A hot mould plate is bolted to a press platen that must stay cool. This part lies between them.

Requirements, from the plate's centre:
- Heat passed through it: at most 300 W, with the plate at 120 °C and the platen at 40 °C.
- It carries the press's clamp force of 300 kN. Of this, 36 kN arrives close round the spigot, within 64 mm across.
- Plate face: 296 × 190 mm, with M4 threads at (±140, ±86) for holding this part.
- M12 platen bolts pass at (±140, ±70).
- A centring spigot, 59.95 mm across, stands 12 mm above the plate at the centre. It must enter the platen by 4 to 10 mm.
- Nothing may stand above the face that meets the platen.
- 40 a year.

The spigot allows a thickness of 2 to 8 mm, and the heat limit settles it. Glass-epoxy laminate G10 conducts about 0.3 W/mK. A sheet of 296 × 186 × 5 mm passes 0.3 × 0.052 × 80 / 0.005 = 250 W. At 4 mm it would be 310 W, too much. With 5 mm the spigot enters the platen by 7 mm.

The clamp force gives about 6 N/mm² over the sheet, which is little for this laminate. Close round the spigot, 36 kN on 340 mm² is about 106 N/mm²; creep there at 120 °C is to be tested.

The outline and all holes are routed from stock sheet in one setting. The centre hole is 60.5 mm, so the spigot alone does the centring; a small notch opens from its top edge. The bolt holes are 13 mm. The 4.5 mm screw holes are countersunk to 9.4 mm, so that M4 heads lie about 0.2 mm under the face.

CAD program (CadQuery, mm):

```python
"""Fixed insulation."""

import cadquery as cq


def corners(u, v):
    return [(u, v), (-u, v), (-u, -v), (u, -v)]


END = 148
HALF = 95
SHEET_T = 5
SHEET_SIZE = (2 * END, 2 * HALF - 4)
BOLT_U, BOLT_V, BOLT_HOLE = 140, 70, 13  # M12 on the platen's grid of 70
PLATEN_BOLTS = corners(BOLT_U, BOLT_V)
SHEET_SCREWS = corners(BOLT_U, 86)
RING_HOLE_D = 60.5

sheet = (
    cq.Workplane("XY")
    .box(*SHEET_SIZE, SHEET_T, centered=(True, True, False))
    .faces(">Z")
    .workplane(origin=(0, 0, SHEET_T))
    .hole(RING_HOLE_D)
    # platen bolts
    .pushPoints(PLATEN_BOLTS)
    .hole(BOLT_HOLE)
    # screws
    .pushPoints(SHEET_SCREWS)
    .cskHole(4.5, 9.4, 90)
    # notch
    .pushPoints([(0, RING_HOLE_D / 2)])
    .hole(5)
)

result = sheet
```
